Where a hot vacuum chamber passes through its cabinet's front frame, a gap 7.5 mm wide runs all round it. Hot air from the insulated space behind must not escape there. The datum is the frame's rear face, on the chamber's axis.
- The chamber is 285 wide and 305 high outside, with corners of R22.5. Its walls run at up to 200 °C.
- Steel angles round the chamber start 10 mm behind the datum and stand 20 mm out from its walls.
- Other insulation surrounds this space at 325 x 345.
- The chamber's rim, in front, measures 296 x 316, and is already welded on when the insulation is fitted, as are the angles.
- At assembly the chamber is set forward or back by up to 1.8 mm.
- No load but its own weight.
- 1,000 ovens a year.

A closed collar would not pass the rim in front or the angles behind without being stretched. I split it at mid-height instead, and the two halves go on from above and below. They are the same piece, one of them upside down, so one steel-rule die cuts both.

The material is needled E-glass felt faced with aluminium foil, good for 550 °C. It is soft enough to follow the chamber's surface and to give way when the chamber is set forward by 1.8 mm, which a rigid board would not. When the chamber is set back by 1.8 mm, though, the space between frame and angles grows to 11.8 mm, and felt 10 thick would leave up to 1.8 mm open to the hot air. So it is 15 thick: the space of 8.2 to 11.8 mm squeezes it by 3.2 to 6.8 mm, at every setting.

Each half is drawn free, 325 wide, 172.5 high and 15 thick. The space between frame and angles is 10 at the chamber's middle setting, so in the model the felt runs 5 mm into the angles; in the oven it is squeezed by as much. The inner edge has the chamber's own size and R22.5 corners, so it lies against the wall. The band is 20 mm wide: it covers the 7.5 mm gap and laps 12.5 mm behind the frame. Frame, angles and the surrounding insulation trap it, so it needs no fastening.

CAD program (build123d, mm):

```python
"""Mouth insulation. Half of the collar behind the front frame."""

from build123d import *

CHAMBER_W = 280
CHAMBER_H = 300
CHAMBER_R = 20
WALL = 2.5
LINER_W, LINER_H, LINER_R = CHAMBER_W + 2 * WALL, CHAMBER_H + 2 * WALL, CHAMBER_R + WALL
ANGLE = 20
FELT_T = 15  # drawn free; frame and angles squeeze it to between 8.2 and 11.8
CORE_W, CORE_H = LINER_W + 2 * ANGLE, LINER_H + 2 * ANGLE  # over the stiffeners
X, Y, Z = (1, 0, 0), (0, 1, 0), (0, 0, 1)
CUT, MIDDLE = Mode.SUBTRACT, [(0, 0)]


def prism(sketch, axis, start, end, mode=Mode.ADD):
    plane = {X: Plane.YZ.offset(start), Y: Plane.XZ.offset(-start), Z: Plane.XY.offset(start)}[axis]
    extrude(plane * sketch, amount=end - start, dir=axis, mode=mode)


def pads(axis, start, end, w, h, r=0, places=MIDDLE, mode=Mode.ADD):
    with BuildSketch() as sketch:
        with Locations(*places):
            RectangleRounded(w, h, r) if r else Rectangle(w, h)
    prism(sketch.sketch, axis, start, end, mode)


def windows(axis, start, end, w, h, r=0, places=MIDDLE):
    pads(axis, start, end, w, h, r, places, CUT)


def block(xs, ys, zs, mode=Mode.ADD):
    with Locations((min(xs), min(ys), min(zs))):
        Box(*(abs(b - a) for a, b in (xs, ys, zs)), align=Align.MIN, mode=mode)


with BuildPart() as collar:
    block((-CORE_W / 2, CORE_W / 2), (0, FELT_T), (0, CORE_H / 2))
    windows(Y, 0, FELT_T, LINER_W, LINER_H, LINER_R)

result = collar.part
```
